An ST plug is locked by hand with a ring that turns and slides on its barrel. Put zero at the retaining clip's front face, where the ring rests, and measure forward. The barrel is 3.4 mm across there and steps up to 3.9 at 4.0; travel must end after 3.0. A spring, 5.2 outside, pushes back at 1.0 with 7 N, rising 1.6 N per mm. The port's sleeve is 7.0 across, with two opposed pins 1.5 thick, 8.6 over their ends, standing at 11.0 when mated. Locked, the spring should give about 9 N, and a quarter turn clockwise at most should do it. Indoor use, often swapped; 100,000 a year.

Nine newtons means locking 1.3 forward, since 7 + 1.6 x 1.3 = 9.1. The bayonet slots follow from that. Each is 1.8 wide at its way in and its notch, for the 1.5 pin, and runs over 70 degrees, up a ramp and over a crest. The ring then drops back 1.15, which seats the pin in a rounded notch.

A zinc die casting, plated with copper and nickel, makes this in one shot: two side slides form the slots and the neck, and 20 finger ribs draw along the axis.

The ring is 12 long and 9.7 across. Its bore is 7.1 at the tightest, and the 8.6 neck leaves over 0.6 of wall. The rear flange is 1.0 thick with a 3.55 hole, which runs on the 3.4 shaft and stops at the 3.9 step. Two ways in, 8.8 across, pass the pins under the front ring. Only 0.45 of metal remains over them, and 0.24 at the front edge, where their lead-in widens, so filling there must be proved.

The part in CadQuery (millimetres):

```python
"""ST nut. z runs from its front face toward the cable; with the ring at rest, the clip's front face, the brief's zero, is at z = 12."""

from math import radians, sin, tan
import cadquery as cq

DRAFT = 0.5
EDGE = 0.2
GAP = 0.1
SLOPE = tan(radians(DRAFT))
NUT_D = 9.7
NUT_L = 12.0
NUT_BORE = 7.1
NUT_EDGE = 0.5
RING_L, NUT_NECK_D, RIBS_Z, RIBS, FLUTE_R, FLUTE_DEPTH = 1.3, 8.6, 5.2, 20, 0.45, 0.3  # neck wall over 0.6
NUT_FLANGE_T, NUT_HOLE, PIN_REACH = 1.0, 3.55, 4.4
PIN_SLOT_W = 1.8
TWIST = 70
NOTCH_Z = 1.55
CREST_Z = 2.7
CREST_L = 0.6


def half_section(*points):
    """The outline through (diameter, z) points that a round piece is revolved from."""
    return cq.Workplane("XZ").polyline([(d / 2, z) for d, z in points]).close()


def nut_bore():
    """The room for the adapter and the spring, with the pins' two ways in under the front ring, each with a lead-in."""
    floor = NUT_L - NUT_FLANGE_T
    half_w = PIN_SLOT_W / 2
    ways = (
        cq.Workplane("XZ")
        .polyline([(-half_w - EDGE, 0), (half_w + EDGE, 0), (half_w, EDGE),
                   (half_w, RING_L), (-half_w, RING_L), (-half_w, EDGE)])
        .close()
        .extrude(NUT_D, both=True)
        .rotate((0, 0, 0), (0, 0, 1), 90 - TWIST / 2)
    )
    reach = half_section(
        (0, 0), (2 * (PIN_REACH + EDGE), 0), (2 * PIN_REACH, EDGE), (2 * PIN_REACH, RING_L), (0, RING_L)
    ).revolve(360, (0, 0, 0), (0, 1, 0))
    room = half_section(
        (0, 0), (NUT_BORE + 2 * floor * SLOPE, 0), (NUT_BORE, floor), (NUT_HOLE, floor), (NUT_HOLE, NUT_L), (0, NUT_L)
    ).revolve(360, (0, 0, 0), (0, 1, 0))
    return reach.intersect(ways).union(room)


middle = (NUT_BORE + NUT_NECK_D) / 4 * sin(radians(TWIST / 2))
near, far = middle - PIN_SLOT_W / 2, middle + PIN_SLOT_W / 2
rear_d = NUT_D - 2 * (NUT_L - RIBS_Z) * SLOPE
nut = half_section(
    (0, 0), (NUT_D - 2 * RING_L * SLOPE, 0), (NUT_D, RING_L), (NUT_NECK_D, RING_L), (NUT_NECK_D, RIBS_Z), (NUT_D, RIBS_Z),
    (rear_d, NUT_L - NUT_EDGE), (rear_d - 2 * NUT_EDGE, NUT_L), (0, NUT_L)
).revolve(360, (0, 0, 0), (0, 1, 0))

# flutes between the ribs
flutes = (
    cq.Workplane("XY", origin=(0, 0, RIBS_Z))
    .polarArray(NUT_D / 2 + FLUTE_R - FLUTE_DEPTH, 180 / RIBS, 360, RIBS)
    .circle(FLUTE_R)
    .extrude(NUT_L - RIBS_Z, taper=-DRAFT)
)
nut = nut.cut(flutes)

# bayonet slots: way in, ramp, crest and notch; it locks clockwise
notch_r = PIN_SLOT_W / 2 - GAP
slot = (
    cq.Workplane("YZ")
    .moveTo(far, RING_L)
    .lineTo(far, CREST_Z)
    .lineTo(near, RIBS_Z)
    .lineTo(-far, RIBS_Z)
    .lineTo(-far, NOTCH_Z + notch_r)
    .tangentArcPoint((notch_r, -notch_r))
    .lineTo(-near - notch_r, NOTCH_Z)
    .tangentArcPoint((notch_r, notch_r))
    .lineTo(-near, CREST_Z)
    .lineTo(CREST_L - near, CREST_Z)
    .lineTo(near, RING_L)
    .close()
    .extrude(-NUT_D)
)
for turn in (0, 180):
    nut = nut.cut(slot.rotate((0, 0, 0), (0, 0, 1), turn))

result = nut.cut(nut_bore())
```
